In the nose of a mobile robot, a safety scanner and a camera hang under a hood. This part carries all three. If somebody shoves the hood, the sensors must not stay out of line.

Datum: the nose floor, the scanner's rear face and the centreline.
- Floor: two M6 threads, 18 to either side, 28 behind; reached only from above.
- Scanner: two M5 threads in its back, 34 to either side, 125 up.
- Camera bracket: two M4 screws, 20 to either side, 160 up.
- Hood: rests at 179 up, on two M5 screws from above, 40 to either side and 36 behind.
- Cables pass through on the centreline: 28 up in a grommet for a 20 mm hole, and 125 up into the scanner's back, through a hole of the same size.
- The inner face of the hood's rear wall is 54 behind.
- Push: 400 N, fore or aft, 214 up.

200 a year.

The push decides the thickness. 400 N at 214 mm is 86 N m at the foot. Across the screw line, 98 - 13.2 mm of width and 6 mm of plate give 509 mm³, so about 168 MPa. S235 springs back from that.

One laser-cut plate is bent twice into a C that opens to the rear. The upright's flat front takes scanner and camera bracket in one plane, so the two stay in line with each other. The top flange, 50 deep, is the hood's seat, and its 6 mm holds the M5 threads. The foot, 46 deep, reaches 18 mm behind its screws, which keeps their pull at 2.4 kN each when the hood is pushed back.

The top flange covers the foot screws, so it has two 12 mm holes for the driver above them. Both cable holes lie on the centreline, clear of the bends. The part is powder coated.

CAD program (build123d, mm):

```python
"""Scanner mast, drawn in the robot's coordinates: the nose floor is at z = 62, the scanner's rear face at y = -696 and the centreline at x = 0. The rear is toward +y."""

from math import radians, sin, tan
from build123d import *

SIDES = {1: "right", -1: "left"}
SKIN, SKIN_R = 2, 2  # sheet and inner bend radius of all covers
CLEAR = {3: 3.4, 4: 4.5, 5: 5.5, 6: 6.6, 8: 9}
GROMMET_D = 20
TAB_T = 3
NOSE_Z = 56
NOSE_T = 6
NOSE_FLOOR = NOSE_Z + NOSE_T
HOOD_TOP = 246
HOOD_BACK = -640
HOOD_WELLS = ((-40, -660), (40, -660))
MAST_Y = -696
MAST_T = 6
MAST_HALF = 49
CAMERA_Z = 222
SCANNER_SCREWS = ((-34, 187), (34, 187))
ADD, CUT = Mode.ADD, Mode.SUBTRACT
HIGH = (Align.CENTER, Align.CENTER, Align.MAX)


def both(places):
    return [(s * p[0], *p[1:]) for s in SIDES for p in places]


def edges_through(corners, closed=False):
    """Lines through corners (x, y), with an arc at each corner (x, y, radius)."""
    points, arcs, edges = [Vector(c[0], c[1]) for c in corners], [], []
    for k, (c, p) in enumerate(zip(corners, points)):
        if len(c) == 2 or not c[2]:
            arcs.append((p, None, p))
            continue
        back, on = (points[k - 1] - p).normalized(), (points[(k + 1) % len(points)] - p).normalized()
        half = radians(back.get_angle(on)) / 2
        arcs.append((p + back * (c[2] / tan(half)), p + (back + on).normalized() * (c[2] / sin(half) - c[2]), p + on * (c[2] / tan(half))))
    for k, (start, middle, end) in enumerate(arcs):
        if (k or closed) and (start - arcs[k - 1][2]).length > 1e-6:
            edges.append(Edge.make_line(arcs[k - 1][2], start))
        if middle is not None:
            edges.append(Edge.make_three_point_arc(start, middle, end))
    return edges


def outline(corners, mode=ADD):
    face = Face(Wire(edges_through(corners, closed=True)))
    add(face if face.normal_at().Z > 0 else -face, mode=mode)


def bent(corners, t=SKIN, r=SKIN_R):
    """The section of a bent sheet: one face runs through the corners, and the metal lies to its left. A third number is that corner's inner radius."""
    points = [Vector(c[0], c[1]) for c in corners]
    ways = [(b - a).normalized() for a, b in zip(points, points[1:])]
    near, far = [], []
    for k, (c, p) in enumerate(zip(corners, points)):
        before, after = ways[max(k - 1, 0)], ways[min(k, len(ways) - 1)]
        q = p + Vector(-before.Y - after.Y, before.X + after.X) * (t / (1 + before.dot(after)))
        inner, left = c[2] if len(c) > 2 else r, before.cross(after).Z > 0
        radii = (0, 0) if k in (0, len(ways)) else (inner + t, inner) if left else (inner, inner + t)
        near.append((p.X, p.Y, radii[0]))
        far.append((q.X, q.Y, radii[1]))
    outline(near + far[::-1])


def bores(d, depth, places, plane=Plane.XY):
    """Flat-bottomed holes that go into the piece from a plane."""
    with Locations(*[plane.location * Pos(*p) for p in places]):
        Cylinder(d / 2, depth, align=HIGH, mode=CUT)


def level(z, x=0, y=0):
    return Plane((x, y, z))


def along(x, y=0, z=0):
    """A lengthwise plane: its X and Y are the robot's y and z, and it faces +x."""
    return Plane((x, y, z), (0, 1, 0), (1, 0, 0))


def across(y, x=0, z=0):
    """A crosswise plane: its X and Y are the robot's x and z, and it faces -y."""
    return Plane((x, y, z), (1, 0, 0), (0, -1, 0))


MAST_FOOT = both([(18, MAST_Y + 28)])
MAST_TOP = HOOD_TOP - SKIN - TAB_T
SHELF_SCREWS = both([(20, CAMERA_Z)])

with BuildPart() as mast:
    with BuildSketch(along(0)):
        bent([(HOOD_BACK - 6, MAST_TOP), (MAST_Y, MAST_TOP), (MAST_Y, NOSE_FLOOR), (MAST_Y + 46, NOSE_FLOOR)], MAST_T, MAST_T)
    extrude(amount=MAST_HALF, both=True)
    bores(5, MAST_T, HOOD_WELLS, level(MAST_TOP))
    bores(12, MAST_T, MAST_FOOT, level(MAST_TOP))  # for the driver
    bores(CLEAR[6], MAST_T, MAST_FOOT, level(NOSE_FLOOR + MAST_T))
    bores(CLEAR[5], MAST_T, SCANNER_SCREWS, across(MAST_Y))
    bores(CLEAR[4], MAST_T, SHELF_SCREWS, across(MAST_Y))
    bores(GROMMET_D, MAST_T, [(0, SCANNER_SCREWS[0][1]), (0, NOSE_FLOOR + 28)], across(MAST_Y))

result = mast.part
```
